The last housing of a robot's wrist swings between two arms 166 mm apart and holds the reducer that spins the tool. From the crossing of the tilt and tool axes: on one side a reducer 140 mm across reaches in, its output face 46 mm off the middle with a 50 mm spigot and eight M8 on an 82 circle; on the other sits a 50 × 80 × 16 ball bearing with a 50 × 72 × 8 seal behind it; in front, 120 mm out, goes the tool reducer, with a 126 mm body and twelve M6 on a 142 circle; its input shaft runs in a 25 × 47 × 12 ball bearing, which this housing holds from 44 to 56 mm out. A bridge 115 mm behind limits the swing. Tilting torque peaks at 1.4 kNm, an M10 × 1 zeroing cartridge must feel the first reducer's body, the inside holds mitre gears in oil, and the yearly need is 120.

The tightest point is the ring of eight M8 screws. Friction must carry 1.4 kNm: 8 × 29.5 kN × 0.15 × 0.041 m = 1.45 kNm, barely above the peak, and only with grade 12.9 screws at full preload. Threads 14 mm deep, of which the screws use 10, hold that in ductile iron; aluminium would want them longer. So this piece is iron in spite of its weight.

It is sand cast, with a core from each side and one from the front, and milled from three sides. The body is 158 wide, 4 mm clear of each arm. Round the tilt reducer it is a drum of 88 mm radius, which leaves a 15 mm wall outside the 146 bore and passes the bridge with 27 mm to spare. The nose is 156 across, again 15 mm round the 126 pilot.

Plug threads above and below fill and drain the oil. An M10 × 1 hole takes the zeroing cartridge.

CAD program (FreeCAD, mm):

```python
"""Tilting body."""

import math

import FreeCAD as App
import Part
from FreeCAD import Vector

PITCH = {6: 1, 8: 1.25, 16: 1.5}
LEAD = 1                              # lead-in chamfer of seats and spigots
GRIP = 0.012
PLUG = (16, 10)                       # oil plug DIN 906: thread, length; its taper seals without a spot face
GAUGE = 10                            # zeroing cartridge: thread

X, Y, Z = Vector(1, 0, 0), Vector(0, 1, 0), Vector(0, 0, 1)


def ring(pcd, count, start=0.0):
    return [polar(pcd / 2, start + k * 360 / count) for k in range(count)]


def polar(r, angle):
    return (r * math.cos(math.radians(angle)), r * math.sin(math.radians(angle)))


def tapped(at, into, m, depth):
    """The tool for a tapped hole; depth is its thread, and the core runs on by three pitches."""
    thread = Part.makeCylinder(m / 2, depth, at, into)
    core = Part.makeCylinder((m - PITCH[m]) / 2, 3 * PITCH[m], at + into * depth, into)
    return thread.fuse(core)


def outline(points):
    """A polygon with rounded corners, as a face; a third number in a point is that corner's own radius."""
    corners = []
    for k, point in enumerate(points):
        p = Vector(point[0], point[1], 0)
        if len(point) < 3:
            corners.append((p,))
            continue
        before, after = points[k - 1], points[(k + 1) % len(points)]
        a = (Vector(before[0], before[1], 0) - p).normalize()
        b = (Vector(after[0], after[1], 0) - p).normalize()
        r, half = point[2], a.getAngle(b) / 2
        middle = p + (a + b).normalize() * (r / math.sin(half) - r)
        corners.append((p + a * (r / math.tan(half)), middle, p + b * (r / math.tan(half))))
    edges = []
    for k, corner in enumerate(corners):
        edges.append(Part.LineSegment(corners[k - 1][-1], corner[0]).toShape())
        if len(corner) == 3:
            edges.append(Part.Arc(*corner).toShape())
    return Part.Face(Part.Wire(edges))


def spun(points, axis):
    """The solid that a closed outline in the XY plane sweeps about an axis."""
    return outline(points).revolve(Vector(0, 0, 0), axis, 360)


# two-stage cycloidal reducers
R5_PILOT, R5_OUT, R5_SPIGOT = 140, 64, 50         # case body, the carrier's face, centring on the carrier's face
R5_CARRIER_BOLTS = (82, 8, 8)                     # bolt circle, count, thread
R6_D, R6_PILOT, R6_BACK = 156, 126, 20            # case flange, case body, back
R6_CASE_BOLTS = (142, 12, 6)
SPIGOT = 6                            # of the centring spigot on a reducer's carrier
A5_Y, A6_X, TILT_W = -110, 120, 79
TILT_SEAT = A5_Y + R5_OUT
TILT_SEAL, TILT_RIM = 72, 88

# skin
barrel = spun([(0, -TILT_W - 10), (TILT_RIM, -TILT_W - 10), (TILT_RIM, -30, 40), (74, 40, 60), (60, TILT_W + 10), (0, TILT_W + 10)], Y)
nose = spun([(0, 0), (A6_X + 10, 0), (A6_X + 10, R6_D / 2), (84, R6_D / 2, 40), (0, 50)], X)
faces = Part.makeBox(100 + A6_X, 2 * TILT_W, 200, Vector(-100, -TILT_W, -100))
body = barrel.fuse(nose).common(faces)

# bore from the near side, with the seats of bearing and seal
r, seal = (80 - GRIP) / 2, TILT_SEAL / 2
near = spun([
    (0, -24), (29, -24), (32, -21), (32, TILT_W - 25),
    (seal, TILT_W - 25), (seal, TILT_W - 16 - LEAD), (seal + LEAD, TILT_W - 16),
    (r, TILT_W - 16), (r, TILT_W - LEAD), (r + LEAD, TILT_W), (r + LEAD, TILT_W + 1), (0, TILT_W + 1),
], Y)

# seat of the reducer's carrier on the far side
r, spigot = R5_PILOT / 2 + 3, R5_SPIGOT / 2
far = spun([
    (0, TILT_SEAT + SPIGOT + 1), (spigot, TILT_SEAT + SPIGOT + 1), (spigot, TILT_SEAT + LEAD), (spigot + LEAD, TILT_SEAT),
    (r, TILT_SEAT), (r, -TILT_W - 1), (0, -TILT_W - 1),
], Y)

# bore from the front, with the seat of the reducer's case
r, pilot, floor = (47 - GRIP) / 2, R6_PILOT / 2, A6_X - R6_BACK - 2
front = spun([
    (22, 0), (22, 22.5), (44, 22.5),
    (44, r), (84 - LEAD, r), (84, r + LEAD),
    (84, 50), (86, 52), (floor, 52),
    (floor, pilot), (A6_X - LEAD, pilot), (A6_X, pilot + LEAD), (A6_X + 1, pilot + LEAD), (A6_X + 1, 0),
], X)

for bore in (near, far, front):
    body = body.cut(bore)

# tapped holes for the reducers
pcd, count, m = R5_CARRIER_BOLTS
holes = [tapped(Vector(u, TILT_SEAT, v), Y, m, 14) for u, v in ring(pcd, count, 180 / count)]
pcd, count, m = R6_CASE_BOLTS
holes += [tapped(Vector(A6_X, u, v), -X, m, 14) for u, v in ring(pcd, count, 180 / count)]

# gauge hole, through the wall
holes.append(Part.makeCylinder(GAUGE / 2, 20, Vector(0, -64, R5_PILOT / 2 + 2), Z))
body = body.cut(holes)

# oil holes: the thread of an oil plug, and the passage behind it
thread = 6 + PLUG[1] + 2
for side in (1, -1):
    at, into = Vector(-16, 6, side * 81), Vector(0, 0, -side)
    body = body.cut(tapped(at, into, PLUG[0], thread))
    passage = Part.makeCylinder(5, 56 - thread, at + into * thread, into)
    point = Part.makeCone(5, 0, 3, at + into * 56, into)
    body = body.cut(passage.fuse(point))

result = body.removeSplitter()
Part.show(result)
```
